This upright carries a 3D printer's frame corners and guides a carriage that rolls along it. Heights are from its lower end. Corner sockets for a 20 mm square bar grip it at 0 to 20, 41 to 61 and 678 to 698 mm, each with an M4 screw on the middle of the outer face, and an M3 screw with a 9 mm washer presses down on its upper end at 700 mm. Wheels of 24 mm with 45° flanks and a 7 mm tread run on both side faces, their axles 42 mm apart, and sweep from 176 to 661 mm. Two 1.1 mm switch wires must get from the top to the base out of the wheels' way. The belt drive pulls the top corner down with about 65 N, 31 mm to the inside of the upright's centre line. Brackets are clamped anywhere on the outer and inner faces. It is used indoors; 6,000 are needed a year, and no extrusion die can be paid for.

The upright has to be frame, rail and wire duct at once, with no die of our own, so I take stock 20 x 20 mm V-slot profile in 6063-T6 and saw it to 700 mm. Each slot opens 9 mm wide and narrows at 45° to 6.2 mm, which matches the wheels' flanks. The same slots take M4 nuts at any height.

The belt's 65 N at 31 mm bends it with 2 N m. On a section modulus of about 700 mm³ that is 3 MPa. Straightness and square ends matter more than strength.

The wires run in the 4.2 mm centre bore. They enter and leave through 4 mm cross holes, 30 mm from each end. The lower hole falls in the gap between two corners. The upper one, at 670 mm, lies between the wheels' highest reach and the top corner. Each hole is countersunk to 5 mm on the side where the drill enters. Black anodising follows the drilling.

The model, in CadQuery:

```python
"""Tower."""

import cadquery as cq

PROFILE = 20
SLOT = [(4.5, 10), (3.1, 8.6), (3.1, 8.2), (5.5, 8.2), (5.5, 6.6), (2.8, 3.9)]  # one flank, from the face inward
PROFILE_BORE, PROFILE_EDGE = 4.2, 1
TOWER_LENGTH = 700
WIRE_HOLE, WIRE_HOLE_Z = 4, 30  # the switch wires run in the tower's bore, out of the wheels' way


def both_sides(half):
    return half + [(-x, y) for x, y in reversed(half) if abs(x) > 1e-9]


PROFILE_CORE = 2 * SLOT[-1][1]

part = (
    cq.Workplane("XY")
    .rect(PROFILE, PROFILE)
    .extrude(TOWER_LENGTH)
    .edges("|Z")
    .fillet(PROFILE_EDGE)
)

slot = cq.Workplane("XY").polyline(both_sides(SLOT)).close().extrude(TOWER_LENGTH)
for angle in (0, 90, 180, 270):
    part = part.cut(slot.rotate((0, 0, 0), (0, 0, 1), angle))

part = part.cut(cq.Workplane("XY").circle(PROFILE_BORE / 2).extrude(TOWER_LENGTH))

result = (
    part.copyWorkplane(cq.Workplane("YZ", origin=(PROFILE_CORE / 2, 0, 0)))
    .pushPoints([(0, z) for z in (WIRE_HOLE_Z, TOWER_LENGTH - WIRE_HOLE_Z)])
    .cskHole(WIRE_HOLE, WIRE_HOLE + 1, 90, depth=PROFILE_CORE + 0.5)
)
```
